- Second side of the fork that holds an actuator's rod on a mower's deck-lift crank.
- Datum: the crank's pivot; x rearward, z up, with the crank 9 degrees below the top of its swing.
- Rod bolt, M8: (27,69).
- Lift tube, 22 mm outside, passes through at (-15,103).
- A cross-piece 6 mm thick, centred on z 44 from x -6 to 37, joins this plate to the crank plate, 21 mm away.
- The crank swings down by 32 degrees. There the cross-piece's rear lower edge must land on a rail whose top is 15 mm above the pivot. This plate swings over the same rail and mustn't touch it.
- Load: half of the actuator's 2,500 N when it stalls.
- Outdoors; 1,200 a year.

Half the stalled actuator is 1,250 N. In 6 mm S235 the M8 bolt then bears at 26 MPa, and the 7.9 mm of steel on each side of its hole carries 13 MPa. So a flat laser-cut plate is ample, and it welds to the tube and the cross-piece before the whole crank is powder coated.

The outline wraps the three things that it joins: 18 mm radius round the tube, 12 mm round the bolt and a foot along the cross-piece, with a hollow edge between tube and bolt. The holes are 22.3 and 8.2 mm.

The foot's rear corner decides the rest. I end it at x 31 with a 4 mm radius. Swung down by 32 degrees, its lowest point is 18.2 mm above the pivot, 3.2 mm clear of the rail, so the cross-piece lands first. The foot still reaches 2 to 3 mm below the cross-piece, which leaves a ledge for the weld.

The part in build123d (millimetres):

```python
"""Crank cheek, drawn lying flat: the origin is the crank's pivot, at mid-thickness, and y here is the brief's z."""

from math import acos, atan2, cos, dist, pi, sin
from build123d import *

CRANK_T = 6
LIFT_TUBE_AT = (-15, 103)
ROD_PIN_AT = (27, 69)
LIFT_TUBE_D = 22


def wrap(circles):
    """The edges of a taut line, anticlockwise round circles (u, v, r); a negative r is a hollow corner."""
    nexts = circles[1:] + circles[:1]
    leave = [atan2(b[1] - a[1], b[0] - a[0]) - acos((a[2] - b[2]) / dist(a[:2], b[:2])) for a, b in zip(circles, nexts)]
    on, edges = lambda c, angle: (c[0] + c[2] * cos(angle), c[1] + c[2] * sin(angle)), []
    for k, (a, b) in enumerate(zip(circles, nexts)):
        turn = (leave[k] - leave[k - 1]) % (2 * pi) - 2 * pi * (a[2] < 0)
        edges.append(Edge.make_three_point_arc(*(on(a, leave[k] - turn * f) for f in (1, 0.5, 0))))
        edges.append(Edge.make_line(on(a, leave[k]), on(b, leave[k])))
    return edges


def wrapped(circles):
    return Face(Wire(wrap(circles)))


circles = [(-4, 43, 5), (27, 43, 4), (*ROD_PIN_AT, 12), (36, 115, -32), (*LIFT_TUBE_AT, 18)]
holes = [(LIFT_TUBE_AT, LIFT_TUBE_D + 0.3), (ROD_PIN_AT, 8.2)]

with BuildPart() as crank:
    with BuildSketch():
        add(wrapped(circles))
        for place, d in holes:
            with Locations(place):
                Circle(d / 2, mode=Mode.SUBTRACT)
    extrude(amount=CRANK_T / 2, both=True)

result = crank.part
```
